The rotor core is the iron of a four-pole induction rotor that sits directly on a spindle's tool shaft. It carries the field between the copper bars of the cage and passes the torque to the shaft.

1. Shaft: a plain ground seat of 23.03 mm. No key, for the sake of balance. Torque is 0.88 N m at up to 24,000 rpm.
2. Stator: 36.0 mm bore, 70 mm long. The air gap should be 0.2 mm.
3. Cage: thirty round copper bars, 2.2 mm thick, evenly spaced on a 32.5 mm circle and parallel to the axis. They slide in from one end, are brazed into rings at both ends, and must not fly out.
4. The field has to link the bars, not pass round outside them.

Yearly need: 1,500.

Thirty bars at 24,000 rpm ask for two things at once: an opening above each bar, and enough iron left to hold it. A closed hole would leave a 0.43 mm bridge of iron outside the bar, through which field could pass without linking the copper. A 0.7 mm slit cuts that bridge. The 2.2 mm bar cannot get through the slit, and its outward pull rests on the two lips.

The holes are 2.25 mm, so the bars slide in with 0.05 mm of play. Between neighbouring holes 1.15 mm of iron remains, nearly six sheet thicknesses, which stamps cleanly.

The core is stacked from 0.2 mm electrical steel, 350 sheets for 70 mm, to keep eddy currents small. It is ground after stacking to 35.6 mm, for an even 0.2 mm gap.

The 23.00 mm bore is 0.03 mm under the shaft. Heating the core by 200 K opens it by 23 × 12e-6 × 200 = 0.055 mm, enough to slip it on.

CAD program (build123d, mm):

```python
"""Rotor core."""

from math import cos, radians, sin
from build123d import *

CORE_L = 70
ROTOR_D = 35.6
ROTOR_BORE = 23
BARS = range(6, 360, 12)
BAR_HOLE = 2.25
BAR_CIRCLE = 32.5
BAR_SLIT = 0.7  # opens each rotor slot, so that no iron bridge shunts the field


def section(*points):
    """Half section through the axis, from (diameter, z) corners."""
    with BuildSketch(Plane.XZ) as sketch:
        Polygon(*[(d / 2, z) for d, z in points], align=None)
    return sketch.sketch


def turned(*rows, mode=Mode.ADD):
    """Revolves rows of (diameter, z) or (diameter, from, to)."""
    points = [(d, z) for d, *places in rows for z in places]
    revolve(section((0, points[0][1]), *points, (0, points[-1][1])), Axis.Z, mode=mode)


def bored(*rows):
    turned(*rows, mode=Mode.SUBTRACT)


def polar(circle, angles):
    return [(circle / 2 * cos(radians(a)), circle / 2 * sin(radians(a))) for a in angles]


def axial(circle, angles, z, way):
    """Mouths of holes on a circle; each plane's z points into the metal."""
    return [Plane((x, y, z), z_dir=(0, 0, way)) for x, y in polar(circle, angles)]


def drilled(mouths, d, depth):
    with Locations(*mouths):
        Cylinder(d / 2, depth, align=(Align.CENTER, Align.CENTER, Align.MIN), mode=Mode.SUBTRACT)


def ring(bore, d, length, edge=0):
    with BuildPart() as p:
        turned((d, 0, length))
        bored((bore, 0, length))
        if edge:
            chamfer(p.edges().filter_by(GeomType.CIRCLE), edge)
    return p.part


stock = 0

with BuildPart() as p:
    add(ring(ROTOR_BORE - stock, ROTOR_D + stock, CORE_L))
    drilled(axial(BAR_CIRCLE, BARS, 0, 1), BAR_HOLE, CORE_L)
    with BuildSketch():
        with PolarLocations(ROTOR_D / 2, len(BARS), BARS[0]):
            Rectangle(ROTOR_D - BAR_CIRCLE, BAR_SLIT)
    extrude(amount=CORE_L, mode=Mode.SUBTRACT)

result = p.part
```
